Where a 130 mm shaft turns at up to 15 rpm and slides up and down through the floor of a silicon furnace, it needs a fixed guard against the felt and the spill tray it passes. Heights are from the underside of the base: the base has a 160 mm hole through a 30 mm floor, felt with a 172 mm hole lies on it up to 130 mm, and the tray's collar, also 172 mm in bore, ends at 360 mm. The shaft's dish comes down to 430 mm, molten silicon may stand in the tray almost to the collar's brim, and the guard must lift out upward.

This is a plain graphite tube, turned on a CNC lathe, that stands in the base by its own weight. A 159 mm spigot, 30 mm long, enters the 160 mm hole and centres it. The body above is 170 mm, so its shoulder carries the tube on the base's floor.

The 170 mm outside leaves 1 mm a side in the felt and in the collar, which keeps felt dust and splashes from the shaft. The bore is 144 mm: 7 mm clear of the turning shaft all round, with a 13 mm wall in the body and 7.5 mm at the spigot.

Height is 370 mm. That puts the top 10 mm above the collar's brim, so a splash over the brim meets the sleeve and not the shaft, and 60 mm below the dish at its lowest. Both ends are chamfered by 1 mm, which helps the spigot find its hole.

CAD program (OpenSCAD, mm):

```openscad
// Shaft sleeve.

$fn = 256;

PLAY = 1;  // on the diameter, between stacked graphite pieces
EDGE = 1;  // chamfer of the small turned pieces
BASE_FLOOR = 30;
SLEEVE_H = 370;
// sleeve round the shaft
GUARD_D = 170;
GUARD_SEAT = 160;
GUARD_BORE = 144;

module tube(diameter, seat, bore, height) {
    seat_r = (seat - PLAY) / 2;
    rotate_extrude()
        polygon([
            [bore / 2, 0],
            [seat_r - EDGE, 0],
            [seat_r, EDGE],
            [seat_r, BASE_FLOOR],
            [diameter / 2, BASE_FLOOR],
            [diameter / 2, height - EDGE],
            [diameter / 2 - EDGE, height],
            [bore / 2, height]
        ]);
}

tube(GUARD_D, GUARD_SEAT, GUARD_BORE, SLEEVE_H);
```
